Rear cover of a servo motor; it closes the encoder to IP65 and lets its cable out. Datum: the bracket's rear face, heights rearward, cable side +Y.

- Bracket: round, 37.8 across, but flat at Y ±18.7, where it widens to 24.4 to hold M2 threads at (±9.5, ±16).
- Gasket: 1.0 thick, to be held at 0.8.
- Encoder: boards of radius 16.8 between the screws, highest point at 19.6.
- Cable: 6.2 mm, crossing a plane through Y 25.4, height 5.9. It leaves square to that plane, 35 degrees forward of +Y. A cap with a rubber bush (flange 16.6 x 11.6) is screwed on there at 8.4 either side.
- A crimped ferrule, 7 square and 1.8 long, ends just inside the plane; pull and twist on the cable must stop there.
- Rating label, 20 x 29 mm, on the -X side.
- Limits: 40 mm wide, 35 mm from the axis, 32 mm high.
- Mould: one side slide at most.
- 50,000 a year.

I make it a deep cup with a hump for the cable, moulded in PBT-GF30 with 1.6 mm walls and 0.6 degrees of draft. It pulls straight off its core; the single slide forms the label's shallow bed.

The core must leave through the hump's mouth. The rim is therefore open there, with ledges for a bonded bridge that will back the gasket.

Four tubes carry the M2 screws. Stops on their ends stand 0.8 proud of the rim and set the gasket's squeeze. Four tabs reach 1.9 past the rim, over the bracket, to keep the gasket in. They sit 30 degrees off the widest line, so the cover stays inside the bracket's width.

The hump's hollow is 12.8 wide, which leaves the bush a land all round once the bridge is in. Ribs in it are stepped to 7.2 mm for the ferrule. The cap's 1.6 mm pilot holes slant, so they are drilled afterwards. Screw heads sit flush in notches 2.1 deep.

Left solid, the hump's flanks beside the hollow would be 4.2 to 5.8 thick against 1.6 elsewhere. They would sink, and could hide voids where the cap's screws bite. So each flank has a pocket 16 deep from the closed end, which leaves walls of 1.6 to 1.9 beside it and ends 2.3 short of the pilot hole. It starts 3.3 from the cover screw's hole, to clear the notch for the head by 1.3, so a slight sink may still show there. It runs out through the hump's sloping back and stays 1.6 below the cap's seam; it draws straight, without a slide. It can't thin the plastic round the pilot holes: they are drilled later, so about 5 mm is moulded solid there. Each flank therefore needs a gate at that spot, to keep it packed as it sets, and first mouldings must be cut open there to look for voids.

The part in build123d (millimetres):

```python
"""Encoder cover. X and Y are as in the brief, but Z runs forward from the closed end: the bracket's rear face lies at Z_REAR, 27.7."""

from math import cos, radians, sin, tan
from build123d import *

BODY_R = 18.9
SCREW_X, SCREW_Y = 9.5, 16
LOBE_R = 2.7
LOBE_BLEND = 1.5
FLAT_Y = SCREW_Y + LOBE_R
CORE_DRAFT = 3
COVER_L = 26.9
GASKET_GAP = 0.8
Z_REAR = COVER_L + GASKET_GAP
M2_CLEAR = 2.3
BOND = 0.05
TAPPING_PILOT = 1.6
COVER_WALL, MOULD_DRAFT, COVER_EDGE = 1.6, 0.6, 1
HUMP_HALF, HUMP_KNEE, HUMP_LEAN, HUMP_TOP = SCREW_X + LOBE_R, 18, 9, 33
HUMP_REAR_Y, HUMP_SLOPE = 23.8, 20
CABLE_Y, CABLE_Z, CABLE_TILT = 25.4, 21.8, 35  # where the cable passes the seam
CAP_SCREW_X = 8.4
CAP_PILOT_DEPTH = 4.9
HOLLOW_HALF, HOLLOW_Y = 6.4, 27.9  # the hump's hollow leaves the bush a land all round
SADDLE_X, SADDLE_Y, SADDLE_T = 2.6, 24.3, 2  # the ribs in it that hold the ferrule
LINTEL_L, LINTEL_T = 14.4, 2
FLANK_Y, FLANK_DEPTH = (20.4, 30), 16  # pockets in the hump's flanks, between the screws' notches and the open back
NOTCH_R, NOTCH_DEPTH, NOTCH_ANGLES, COVER_HOLE_DRAFT = 2.6, 2.1, (20, 160, 300, 240), 0.55
STOP_R = 17.6
TAB_ANGLE, TAB_ARC, TAB_T, TAB_ROOT, TAB_OVER = 30, 14, 0.85, 1.3, 1.9
LABEL_Z = 14.5
LABEL_BED_W, LABEL_BED_ARC, LABEL_BED_DEPTH = 20.8, 92, 0.15
FERRULE_W = 7
FERRULE_L = 1.8
FERRULE_PLAY = 0.2
SEAM = Plane((0, CABLE_Y, CABLE_Z), x_dir=(-1, 0, 0), z_dir=(0, cos(radians(CABLE_TILT)), sin(radians(CABLE_TILT))))
BACK = Plane((0, HUMP_REAR_Y, 0), x_dir=(-1, 0, 0), z_dir=(0, cos(radians(HUMP_SLOPE)), -sin(radians(HUMP_SLOPE))))
SCREWS = [(sx * SCREW_X, sy * SCREW_Y) for sy in (1, -1) for sx in (1, -1)]
UP = (Align.CENTER, Align.CENTER, Align.MIN)
DOWN = (Align.CENTER, Align.CENTER, Align.MAX)


def slope(angle):
    return tan(radians(angle))


def both_sides(points):
    """A symmetric outline from its right half."""
    return points + [(-x, y) for x, y in reversed(points) if x]


def profile(points, plane=Plane.XZ):
    with BuildSketch() as sketch:
        with BuildLine():
            Polyline(*points, close=True)
        make_face()
    return plane * sketch.sketch


def drafted(sketch, amount, angle):
    """An extrusion whose sides lean in by angle as they leave the sketch, or out if it is negative."""
    solids = []
    for face in sketch.faces():
        way = face.normal_at() * amount
        prism, base = Solid.extrude(face, way), Plane(face.center(), z_dir=way)
        sides = prism.faces().filter_by(lambda f: abs(f.normal_at().dot(base.z_dir)) < 0.5)
        solids.append(prism.draft(sides, base, angle))
    return solids


def body_outline(top=None, grow=0):
    """The round body with its four screw lobes; top squares off the cable side."""
    radius, lobe = BODY_R + grow, LOBE_R + grow
    with BuildSketch() as sketch:
        Circle(radius)
        Rectangle(2 * radius + 1, 2 * (SCREW_Y + lobe), mode=Mode.INTERSECT)
        with GridLocations(0, 2 * SCREW_Y, 1, 2):
            SlotCenterToCenter(2 * SCREW_X, 2 * lobe)
        if top:
            add(top)
        waists = sketch.vertices().filter_by(lambda v: abs(abs(v.X) - SCREW_X - lobe) < 0.5 and abs(Vector(v).length - radius) < 0.01)
        fillet(waists, LOBE_BLEND - grow)
    return sketch.sketch


def hump_outline():
    return profile(both_sides([(HUMP_HALF, FLAT_Y / 2), (HUMP_HALF, HUMP_KNEE), (HUMP_HALF - (HUMP_TOP - HUMP_KNEE) * slope(HUMP_LEAN), HUMP_TOP)]), Plane.XY)


def cover_room():
    """The inside of the encoder cover at its rim: round, flat between the lower screw tubes, and open to the hump between the upper ones."""
    with BuildSketch() as sketch:
        Circle(BODY_R - COVER_WALL - 0.01)
        Rectangle(2 * SCREW_X, 2 * (BODY_R - COVER_WALL))
        with Locations(*SCREWS):
            Circle(LOBE_R, mode=Mode.SUBTRACT)
        fillet(sketch.vertices().filter_by(lambda v: abs(v.Y) > SCREW_Y / 2), 0.5)
        Rectangle(2 * HOLLOW_HALF, HOLLOW_Y, align=(Align.CENTER, Align.MIN))
        with Locations((0, SADDLE_Y)), GridLocations(2 * HOLLOW_HALF, 0, 2, 1):
            RectangleRounded(2 * (HOLLOW_HALF - SADDLE_X), SADDLE_T, 0.5, mode=Mode.SUBTRACT)
    return sketch.sketch


def notch_outline(width, reach, rotation=0):
    """A round-ended notch that opens along its rotation."""
    with BuildSketch() as sketch:
        with Locations(Rot(0, 0, rotation) * Pos(reach / 2, 0)):
            SlotCenterToCenter(reach, width)
    return sketch.sketch


def cover_radius(z):
    return BODY_R - (COVER_L - z) * slope(MOULD_DRAFT)


def skin_patch(width, arc, outer, inner):
    """A patch of the encoder cover's conical skin on -X, between two depths."""
    low, high = LABEL_Z - width / 2, LABEL_Z + width / 2
    section = [(cover_radius(z) - depth, z) for z, depth in ((low, inner), (low, outer), (high, outer), (high, inner))]
    with BuildPart() as part:
        revolve(profile(section, Plane.XZ.rotated((0, 0, 180 - arc / 2))), Axis.Z, arc)
    return part.part


def cover_tab():
    """One of the tabs that reach over the rear bracket and keep the gasket in."""
    inner, outer, low, high = BODY_R + 0.05, BODY_R + TAB_T, COVER_L - TAB_ROOT, COVER_L + TAB_OVER
    with BuildPart() as part:
        revolve(profile([(BODY_R - 0.5, low), (outer, low), (outer, high), (inner, high), (inner, COVER_L), (BODY_R - 0.5, COVER_L)],
                        Plane.XZ.rotated((0, 0, -TAB_ARC / 2))), Axis.Z, TAB_ARC)
        fillet(part.faces().filter_by(GeomType.CYLINDER).sort_by(lambda f: f.radius)[-1].edges(), 0.45)
    return part.part


def cover_skin():
    """The encoder cover before it is hollowed."""
    with BuildPart() as part:
        add(drafted(Plane.XY.offset(COVER_L) * body_outline(hump_outline()), -COVER_L, MOULD_DRAFT))
        split(bisect_by=BACK, keep=Keep.BOTTOM)
        on_back = lambda e: all(abs(BACK.to_local_coords(e @ t).Z) < 0.01 for t in (0, 1))
        fillet([e for e in part.edges() if (on_back(e) and e.center().Y < HUMP_TOP - 0.5) or e.bounding_box().max.Z < 0.01], COVER_EDGE)
        split(bisect_by=SEAM, keep=Keep.BOTTOM)
    return part.part


def cover_stops(play=0):
    with BuildSketch() as sketch:
        with Locations(*SCREWS):
            Circle(LOBE_R - 0.1 + play)
        Circle(STOP_R + play, mode=Mode.INTERSECT)
    return sketch.sketch


def cover_core():
    """The room and the hump's hollow, with the bosses round the screws' notches left out"""
    with BuildPart() as part:
        add(drafted(Plane.XY.offset(COVER_L) * cover_room(), COVER_WALL - COVER_L, MOULD_DRAFT))
        split(bisect_by=BACK.offset(-COVER_WALL), keep=Keep.BOTTOM)
        with Locations(*SCREWS):
            Cone(NOTCH_R + 1.4, NOTCH_R + 1.2, NOTCH_DEPTH + COVER_WALL, align=UP, mode=Mode.SUBTRACT)
    return part.part


def ferrule_seat():
    """A step in both ribs takes the ferrule's flats and its end"""
    with BuildPart() as part:
        with Locations((0, SADDLE_Y, COVER_L)):
            Box(FERRULE_W + FERRULE_PLAY, 2 * SADDLE_T, COVER_L / 2, align=DOWN)
        split(bisect_by=SEAM.offset(-FERRULE_L - FERRULE_PLAY))
    return part.part


def lintel_block(play=0):
    with BuildPart() as part:
        with Locations((0, BODY_R - COVER_WALL - play, COVER_L)):
            Box(LINTEL_L + 2 * play, HUMP_TOP / 2, LINTEL_T, align=(Align.CENTER, Align.MIN, Align.MAX))
        split(bisect_by=SEAM.offset(play), keep=Keep.BOTTOM)
    return part.part


def flank_pocket(side):
    """It thins a flank of the hump from the closed end, and runs out through the sloping back so that it draws straight."""
    shrink = COVER_L * slope(MOULD_DRAFT)
    inner = HOLLOW_HALF + COVER_WALL - shrink
    near, far = [(HUMP_HALF - (y - HUMP_KNEE) * slope(HUMP_LEAN) - COVER_WALL - shrink, y) for y in FLANK_Y]
    outline = [(inner, FLANK_Y[0]), near, far, (inner, FLANK_Y[1])]
    with BuildPart() as part:
        add(drafted(profile([(side * x, y) for x, y in outline[::side]], Plane.XY.offset(-1)), FLANK_DEPTH + 1, MOULD_DRAFT))
        split(bisect_by=SEAM.offset(-COVER_WALL), keep=Keep.BOTTOM)
    return part.part


def cover_moulding():
    rim = Plane.XY.offset(COVER_L)
    with BuildPart() as part:
        add(cover_skin())
        add(cover_core(), mode=Mode.SUBTRACT)
        add(ferrule_seat(), mode=Mode.SUBTRACT)
        add(lintel_block(BOND), mode=Mode.SUBTRACT)
        for side in (1, -1):
            add(flank_pocket(side), mode=Mode.SUBTRACT)
        # Stops on the screw tubes limit the gasket's squeeze
        extrude(rim * cover_stops(), amount=GASKET_GAP)
        with Locations(*[Rot(0, 0, middle + side * TAB_ANGLE) for middle in (0, 180) for side in (1, -1)]):
            add(cover_tab())
        for (x, y), way in zip(SCREWS, NOTCH_ANGLES):
            add(drafted(Pos(x, y, NOTCH_DEPTH) * notch_outline(2 * NOTCH_R, 2 * NOTCH_R, way), -2 * NOTCH_DEPTH, -CORE_DRAFT), mode=Mode.SUBTRACT)
        with Locations(*[(x, y, NOTCH_DEPTH) for x, y in SCREWS]):
            Cone(M2_CLEAR / 2, M2_CLEAR / 2 + (Z_REAR - NOTCH_DEPTH) * slope(COVER_HOLE_DRAFT), Z_REAR - NOTCH_DEPTH, align=UP, mode=Mode.SUBTRACT)
        add(skin_patch(LABEL_BED_W, LABEL_BED_ARC, -1, LABEL_BED_DEPTH), mode=Mode.SUBTRACT)
    return part.part


with BuildPart() as part:
    add(cover_moulding())
    with Locations(SEAM.location), GridLocations(2 * CAP_SCREW_X, 0, 2, 1):
        Hole(TAPPING_PILOT / 2, CAP_PILOT_DEPTH)

result = part.part
```
